- Pivot for a small adjusting cam in a plastic pump cassette. It also holds the spring that keeps the cam in its notches.
- Datum: the inner face of the cassette's front skin, measured toward the back.
- The skin is acetal, 3.3 mm thick, with a reamed 3 mm through hole. The pin's end shows in the front face and must not stand proud.
- The cam is 4 mm thick with a reamed 4 mm bore, and turns by hand. It rises 0.25 mm between notches.
- A wave spring, 4 x 6 mm, lies 0.5 mm deep in the cam's back. It needs 1.2 mm of height, and presses with 9.6 N, or 12.6 N between notches.
- The cassette's back is at 6.5 mm; stay inside it.
- The cam loads the pin sideways with about 26 N (estimate).
- 960 a year.

Play on this pin opens the pump's gap, so the cam needs a true bearing surface, while the plastic skin needs a grip. I give the pin a step for each.

The shoulder is 3.96 mm across, 0.04 mm under the cam's bore. It is 4 - 0.5 + 1.2 = 4.7 mm long, so when it stops on the skin the spring has its height. Beyond it, a knurl 3.1 mm over its crests presses into the 3 mm hole. It passes the cam's bore freely. At 3.3 mm long it would end flush with the face, but with nothing to spare: if the pin and the moulded skin are each 0.1 mm off, it would stand 0.2 mm proud. So the knurl is 3.1 mm long, which makes the pin 7.8 mm long under its head. Its end lies 0.2 mm inside the face, and with those errors it is just flush.

A head 6 mm across and 1 mm thick holds the spring and ends 0.8 mm inside the cassette's back.

At the skin the knurl's root is 2.8 mm across, and 26 N acting 2 mm away gives 52/2.16 = 24 MPa. Stainless 303 turns and knurls from bar in one run. The pin is blackened because its end shows.

CAD program (CadQuery, mm):

```python
"""Cam pin."""

import cadquery as cq

END_CHAMFER = 0.3
PIVOT_BORE, PIVOT_PLAY, PIVOT_HEAD = 4, 0.04, (6, 1)  # the cam's bore, the shoulder's play in it, and the head's diameter and thickness
KNURL_D = 3.1  # over the crests; the knurl is drawn plain at that size
CAM_KNURL_L = 3.1  # 0.2 less than the cassette's skin, so that tolerances don't push the end out of its face
CAM_PIN_L = 7.8  # under its head


def pivot_pin(length, seat):
    """Its head bears at z = 0; its shoulder stops on the cassette, so that all of the knurl lies in the seat.
    +Z looks to the cassette's front; the brief's datum, the skin's inner face, is at z = length - seat."""
    return (
        cq.Workplane("XY")
        .circle(KNURL_D / 2)
        .extrude(length)
        .faces(">Z")
        .edges()
        .chamfer(END_CHAMFER)
        .union(cq.Workplane("XY").circle((PIVOT_BORE - PIVOT_PLAY) / 2).extrude(length - seat))
        .union(cq.Workplane("XY").circle(PIVOT_HEAD[0] / 2).extrude(-PIVOT_HEAD[1]))
    )


def make_cam_pin():
    return pivot_pin(CAM_PIN_L, CAM_KNURL_L)


result = make_cam_pin()
```
